This shell holds a servo motor's stator and joins its two end shields, 78 mm apart; lengths below run from its front end, and places across it are (right, up) from the axis, seen from the rear. The steel stator, 75.1 mm across, enters from the front and must stop with its far end at 65, held against 7.2 N m by a 3 mm pin on top at 56.5. Each shield has a 74.96 mm spigot, 4 long with an O-ring, and M4 screws at (35.5, 22) from the axis and its three quarter-turn copies; a 2 mm dowel enters the rear end at (23, 37). M5 mounting bolts with 8.5 mm heads must pass alongside on a 90 mm circle, at 45°. A sealed terminal box sits on a flat 40 above the axis, with M2.5 screws at 11 either side, at 54 and 70.5, an M3 earth screw 2.5 right of the middle at 66.8, and an 11 x 4.5 grommet at 72.5. We build 50,000 a year for hosed-down machines.

The section is the same from end to end and has to carry the stator's heat, so I extrude it in 6061-T6, saw it and bore it. A cross, 80 across with 52 mm arms, lets the bolt heads pass 1.5 mm clear and puts the M4 threads in the arms.

The inner corners need their 6 mm radius. Sharp ones would lie 36.8 mm from the axis, inside the 37.5 mm bore; the radius leaves 1.75 mm of wall there, against 2.5 at the flats.

The bore is 75 mm, so the stator goes in 0.1 tight with the shell warmed. It steps to 74 at 65 mm, which stops the stator. Both ends open over 20° ramps that keep the O-rings whole. The pin's hole is 2.98, tight on a 3 mm pin. The box screws stand 11 mm off the middle, where the wall under the flat has grown to about 4 mm. Their through holes need thread locker against water.

CAD program (CadQuery, mm):

```python
"""Housing, drawn as seen from the rear: x right, y up, z back from its front end.

Sizes named Z_... and the power box's front run from the motor's mounting face, 10 mm ahead of that end.
"""

import math
import cadquery as cq

BODY, ARM, RELIEF_R, EDGE_R = 80, 52, 6, 2.5
FLANGE_T = 8
NECK = 2
HOUSING_L = 78
Z_HOUSING = FLANGE_T + NECK
TIE_AT = (35.5, 22)
TIE_DEPTH = 13.5
GROOVE_W, GROOVE_FIRST, GROOVE_PITCH, GROOVE_DEPTHS = 2, 11.5, 3.3, (1, 1.5, 2)
FLUTE_X, FLUTE_W, FLUTE_DEPTH = 34.5, 4, 0.5
BORE = 75
SHOULDER_BORE = 74
SPIGOT_L = 4
RAMP_L, RAMP_ANGLE = 1, 20  # lead-in for the O-rings, ISO 3601-2
WIRE_SLOT = (11, 4.5)
Z_WIRE_SLOT = 82.5
EARTH_X, Z_EARTH = 2.5, 76.8
DOWEL_AT = (23, 37)
DOWEL_HOLE = 2.1
DOWEL_DEPTH = 3.5
Z_STATOR_PIN = 66.5
STATOR_PIN_HOLE = 2.98  # H7: the m6 pin stays tight in the hot housing
Z_STACK_END = 75
POWER_BOX = dict(w=27.4, l=31, front=57, seat=BODY / 2, screw_x=11, screw_ys=(7, 23.5), lead=6.5, rear_chamfer=0)


def tan(angle):
    return math.tan(math.radians(angle))


def pinwheel(at):
    """A point and its three copies, a quarter turn apart."""
    x, y = at
    return [(x, y), (-y, x), (-x, -y), (y, -x)]


def cross(across, arm, length):
    """The body: a square whose corners are relieved for the mounting bolts."""
    return (
        cq.Workplane()
        .rect(across, arm)
        .extrude(length)
        .union(cq.Workplane().rect(arm, across).extrude(length))
        .edges("|Z")
        .filter(lambda e: math.hypot(e.Center().x, e.Center().y) > across / 2)
        .fillet(EDGE_R)
        .edges("|Z")
        .filter(lambda e: math.hypot(e.Center().x, e.Center().y) < across / 2)
        .fillet(RELIEF_R)
    )


RAMP = RAMP_L * tan(RAMP_ANGLE)


def housing_profile():
    """The extruded profile, without its bore."""
    body = cross(BODY, ARM, HOUSING_L)
    for k, depth in enumerate(GROOVE_DEPTHS):
        grooves = (
            cq.Workplane()
            .rarray(BODY, 2 * (GROOVE_FIRST + k * GROOVE_PITCH), 2, 2)
            .rect(2 * depth, GROOVE_W)
            .extrude(HOUSING_L)
            .edges("|Z")
            .fillet(0.5)
        )
        body = body.cut(grooves)
    flute = (
        cq.Workplane()
        .center(FLUTE_X, ARM / 2)
        .rect(FLUTE_W, 2 * FLUTE_DEPTH)
        .extrude(HOUSING_L)
        .edges("|Z")
        .fillet(0.4)
    )
    for angle in (0, 90, 180, 270):
        body = body.cut(flute.rotate((0, 0, 0), (0, 0, 1), angle))
    return body


def box_screws(box):
    """Where the screws of an outlet box stand: (x, distance behind the mounting face)."""
    return [(side * box["screw_x"], box["front"] + y) for y in box["screw_ys"] for side in (-1, 1)]


HOUSING_BORE = [  # stator seat and front spigot seat in one, the stator's shoulder, the rear spigot seat
    (BORE / 2 + RAMP, 0), (BORE / 2, RAMP_L), (BORE / 2, Z_STACK_END - Z_HOUSING), (SHOULDER_BORE / 2, Z_STACK_END - Z_HOUSING),
    (SHOULDER_BORE / 2, HOUSING_L - SPIGOT_L - 0.2), (BORE / 2, HOUSING_L - SPIGOT_L - 0.2), (BORE / 2, HOUSING_L - RAMP_L), (BORE / 2 + RAMP, HOUSING_L)]

bore = (
    cq.Workplane("XZ")
    .polyline([(0, 0), *HOUSING_BORE, (0, HOUSING_L)])
    .close()
    .revolve(360, (0, 0), (0, 1))
)
tie_holes = (
    cq.Workplane()
    .pushPoints(pinwheel(TIE_AT))
    .circle(4 / 2)
    .extrude(TIE_DEPTH)
    .pushPoints(pinwheel(TIE_AT))
    .circle(3.3 / 2)
    .extrude(TIE_DEPTH + 2.5)
)
dowel_hole = (
    cq.Workplane(origin=(0, 0, HOUSING_L))
    .moveTo(*DOWEL_AT)
    .circle(DOWEL_HOLE / 2)
    .extrude(-DOWEL_DEPTH)
)
# On top: tapped holes for the power box and the earth lug, the seat of the stator's pin, and the slot for the phases
top_holes = (
    cq.Workplane("XZ", origin=(0, BODY / 2, 0))
    .pushPoints([(x, z - Z_HOUSING) for x, z in box_screws(POWER_BOX)])
    .circle(2.5 / 2)
    .pushPoints([(EARTH_X, Z_EARTH - Z_HOUSING)])
    .circle(3 / 2)
    .pushPoints([(0, Z_STATOR_PIN - Z_HOUSING)])
    .circle(STATOR_PIN_HOLE / 2)
    .pushPoints([(0, Z_WIRE_SLOT - Z_HOUSING)])
    .slot2D(*WIRE_SLOT)
    .extrude(8)
)

housing = (
    housing_profile()
    .cut(bore)
    .cut(tie_holes)
    .cut(tie_holes.mirror("XY").translate((0, 0, HOUSING_L)))
    .cut(dowel_hole)
    .cut(top_holes)
)

result = housing
```
